When the robot backs into its dock, two sprung, round-nosed plungers press on two contacts in its tail and pass 8 A. This is one of those contacts; 60 a year.

It sits in an insulating nylon block, 25 mm thick, on a round boss 24 mm in diameter. The block's hole is made to suit you. The plunger lands within 8 mm of the boss's centre. Behind the block there are 25 mm of room, where the charge lead ends in a ring lug, 0.75 mm thick, for an M6 stud.

The joint must stay tight for years although nylon creeps, and the contact must not turn while the lug is fitted. The face is rubbed at every docking and wiped with damp cloths.

A 20 mm head, 5 mm thick, gives the plunger a flat 18 mm across inside its chamfer, so it still lands on the flat when 8 mm off centre.

Behind it a 10 mm shank, 21 long, fills most of the block's hole. Its last 10 mm carry a flat, 4 mm from the axis, which keys it against turning. An M6 stem follows and stands 18 mm out behind the block. That is room for a first washer and nut, which hold the contact, and then lug, washer, spring washer and a second nut: 16 mm in all. The lug is squeezed between metal only, so creeping nylon cannot loosen the electrical joint.

At 8 A the thread's core of 17.9 mm² carries 0.45 A/mm², which will not warm it. C360 brass turns cleanly; the flat is then milled. 5 µm of nickel keeps the face from tarnishing.

The model, in FreeCAD:

```python
"""Charge contact."""

import FreeCAD as App
import Part
from FreeCAD import Vector

CONTACT_HEAD, CONTACT_SHANK, CONTACT_FLAT, CONTACT_STEM = (20, 5), (10, 21), (4, 10), 43  # flat: from the axis, length


def block(x0, x1, y0, y1, z0, z1):
    """A box between two corners, to cut or trim with."""
    return Part.makeBox(x1 - x0, y1 - y0, z1 - z0, Vector(x0, y0, z0))


def turned(profile):
    """What a profile of (radius, z) sweeps about z."""
    points = [Vector(r, 0, z) for r, z in profile]
    face = Part.Face(Part.makePolygon(points + points[:1]))
    return face.revolve(Vector(0, 0, 0), Vector(0, 0, 1), 360)


CONTACT_PROFILE = [(2.4, -CONTACT_STEM), (3, 0.6 - CONTACT_STEM), (3, -CONTACT_SHANK[1]), (CONTACT_SHANK[0] / 2, -CONTACT_SHANK[1]), (CONTACT_SHANK[0] / 2, 0),
                   (CONTACT_HEAD[0] / 2, 0), (CONTACT_HEAD[0] / 2, CONTACT_HEAD[1] - 1), (CONTACT_HEAD[0] / 2 - 1, CONTACT_HEAD[1])]

contact = turned([(0, -CONTACT_STEM), *CONTACT_PROFILE, (0, CONTACT_HEAD[1])])
(d, length), (flat, flat_l) = CONTACT_SHANK, CONTACT_FLAT
contact = contact.cut(block(flat, d, -d, d, -CONTACT_STEM, flat_l - length))

result = contact
Part.show(result)
```
